Housing for the control head above the operator's grip on a rope balancer. It carries no load but its own contents and knocks. x is forward, z up from the underside; the axis is at x = y = 0.

- End guards at front and rear take a rim up to 116 mm wide and 106 mm high. The rim ends at x = ±48.5 above z = 56 and at ±33.5 below z = 36.
- Hub: 50 mm, its top at z = 102.5, with a 22 mm boss going up through the roof. Four M4 screws on a 19 mm radius at 45° use steel sleeves, 6 × 3 mm with 9 mm flanges.
- A moving 46 mm neck passes through the floor.
- Circuit board at x = −22: 2.9 mm screws at y = ±45, z = 27 and 79.
- Side y = −58: 16 mm socket at z = 76, M4 screw at z = 40.
- A 4 mm cable enters the roof at y = 36.
- 150 a year.

Both ends are closed by other parts, so the shell can be an open sleeve. That suits moulding: two cores meet inside at x = −19 and pull out at front and rear, with 0.6° of draft each way. The bosses for the board lie at that parting. ABS takes knocks; its wall is 3.5 mm at the parting and thins to 2.1 mm at the front rim.

Screws that press on plastic work loose as it creeps. Here the steel sleeves carry the clamping force. The drafted roof is spot-faced to exactly 3 mm above the hub's seat round each 6.1 mm hole, so the flanges just hold it. Two low ribs under the roof fill the draft and give the hub a level seat.

The floor's opening is 48 mm, 1 mm clear of the neck all round, so the neck moves without rubbing. The roof has a 24 mm hole for the boss and a 10 mm one for the cable. These holes are drilled in a jig, which keeps slides out of the tool.

The model, in build123d:

```python
"""Shell."""

import math
from build123d import *

HANDLE_H = 106
HANDLE_W = 116
SHELL_WALL = 3.5
HANDLE_HIGH, HANDLE_LOW, STEP_FROM, STEP_TO = 67, 52, 36, 56  # half the control head's length, with its end guards, above and below the step
BEZEL_T = 20
BEZEL_LAP = 2
BEZEL_R = 14
BEZEL_REBATE = 1.5
SHELL_PARTING = -19
DRAFT = 0.6
SOCKET_Z, CLIP_SCREW_Z = 76, 40
HANDLE_BOARD_X = -22
HANDLE_BOARD_Z = HANDLE_H / 2
HANDLE_BOARD_HOLES = [(y, z) for y in (-45, 45) for z in (-26, 26)]
HUB_H = 14
HUB_SCREW = 19
HUB_BOSS_D = 22
LIMITER_L = 3
LIMITER_HOLE, LIMITER_SPOT = 6.1, 9.5  # the drafted roof is spot-faced to the sleeves' length
GRIP_NECK = 46
CLEAR = {3: 3.4, 4: 4.5, 5: 5.5, 6: 6.6, 8: 9, 12: 13.5}  # clearance holes
UP, DOWN = (Align.CENTER, Align.CENTER, Align.MIN), (Align.CENTER, Align.CENTER, Align.MAX)
X, Y, Z = Vector(1, 0, 0), Vector(0, 1, 0), Vector(0, 0, 1)


def at(x, y, z, up=Z, along=None):
    """A place whose z axis points up, and whose x axis points along."""
    return Location(Plane(origin=(x, y, z), x_dir=along, z_dir=up))


def polar(r, angle, centre=(0, 0)):
    return centre[0] + r * math.cos(math.radians(angle)), centre[1] + r * math.sin(math.radians(angle))


def outline(points, plane=Plane.XY):
    """A sketch through corners (x, y); a third number rounds the corner or, if negative, chamfers it."""
    area = sum(a[0] * b[1] - b[0] * a[1] for a, b in zip(points, [*points[1:], points[0]]))
    with BuildSketch(plane) as sketch:
        Polygon(*[p[:2] for p in (points if area > 0 else points[::-1])], align=None)
        for x, y, size in [p for p in points if len(p) > 2 and p[2]]:
            corner = sketch.vertices().sort_by_distance((x, y, 0))[0]
            fillet(corner, size) if size > 0 else chamfer(corner, -size)
    return sketch.sketch


def holes(places, d, depth, z=0):
    """Holes downward from each place; a place may be (x, y) on the level z."""
    with Locations(*[p if isinstance(p, Location) else (*p, z) for p in places]):
        Cylinder(d / 2, depth, align=DOWN, mode=Mode.SUBTRACT)


HUB_SCREWS = [polar(HUB_SCREW, a) for a in (45, 135, 225, 315)]
HUB_Z = HANDLE_H - SHELL_WALL - HUB_H
LIMITER_Z = HUB_Z + HUB_H + LIMITER_L
HEAD_WIRE_WAY = (0, 36)  # the cable's way through the roof


def stepped(back):
    """The line of the control head's front from below to above, so far behind it."""
    return [(HANDLE_LOW - back, -50), (HANDLE_LOW - back, STEP_FROM, 4), (HANDLE_HIGH - back, STEP_TO, 4), (HANDLE_HIGH - back, HANDLE_H + 50)]


def drafted(wide, high, r, start, end, draft):
    """A rounded box about the control head's middle, along x from start to end; it narrows by draft degrees."""
    with BuildPart() as box:
        with BuildSketch(Plane.YZ.offset(start)):
            with Locations((0, HANDLE_H / 2)):
                RectangleRounded(wide, high, r)
        extrude(amount=end - start, taper=draft)
    return box.part


def shell_moulding():
    """The white middle of the control head, open to front and rear, before its holes are drilled."""
    inside, r = HANDLE_W / 2 - SHELL_WALL, BEZEL_R - BEZEL_LAP
    front = stepped(BEZEL_T - BEZEL_REBATE)
    with BuildPart() as shell:
        for end in (-HANDLE_HIGH, HANDLE_HIGH):
            add(drafted(HANDLE_W, HANDLE_H, r, SHELL_PARTING, end, DRAFT))
            add(drafted(2 * inside, HANDLE_H - 2 * SHELL_WALL, r - SHELL_WALL, SHELL_PARTING, end, -DRAFT), mode=Mode.SUBTRACT)
        extrude(outline(front + [(-p[0], *p[1:]) for p in front[::-1]], Plane.XZ), amount=HANDLE_W, both=True, mode=Mode.INTERSECT)
        with Locations(*[(SHELL_PARTING, y, HANDLE_H - SHELL_WALL) for _, y in HUB_SCREWS[::2]]):  # level seats for the hub
            Box(HUB_SCREW - SHELL_PARTING, 6, 1, align=(Align.MIN, Align.CENTER, Align.MIN))
        with Locations(*[(HANDLE_BOARD_X, math.copysign(inside - 6, y), HANDLE_BOARD_Z + z) for y, z in HANDLE_BOARD_HOLES]):
            Box(SHELL_PARTING - HANDLE_BOARD_X, 14, 7, align=(Align.MIN, Align.CENTER, Align.CENTER))
        with Locations(*[at(SHELL_PARTING, y, HANDLE_BOARD_Z + z, X) for y, z in HANDLE_BOARD_HOLES]):
            Cone(3, 2.9, 5, align=UP)
    return shell.part


half = HANDLE_W / 2
with BuildPart() as shell:
    add(shell_moulding())
    holes([at(HANDLE_BOARD_X, y, HANDLE_BOARD_Z + z, -X) for y, z in HANDLE_BOARD_HOLES], 2.3, 8)
    holes([(0, 0)], GRIP_NECK + 2, SHELL_WALL, SHELL_WALL)
    holes([(0, 0)], HUB_BOSS_D + 2, SHELL_WALL, HANDLE_H)
    holes([HEAD_WIRE_WAY], 10, SHELL_WALL, HANDLE_H)
    holes(HUB_SCREWS, LIMITER_HOLE, SHELL_WALL, HANDLE_H)
    holes(HUB_SCREWS, LIMITER_SPOT, HANDLE_H - LIMITER_Z, HANDLE_H)
    holes([at(0, -half, SOCKET_Z, -Y)], 16.5, SHELL_WALL)
    holes([at(0, -half, CLIP_SCREW_Z, -Y)], CLEAR[4], SHELL_WALL)

result = shell.part
```
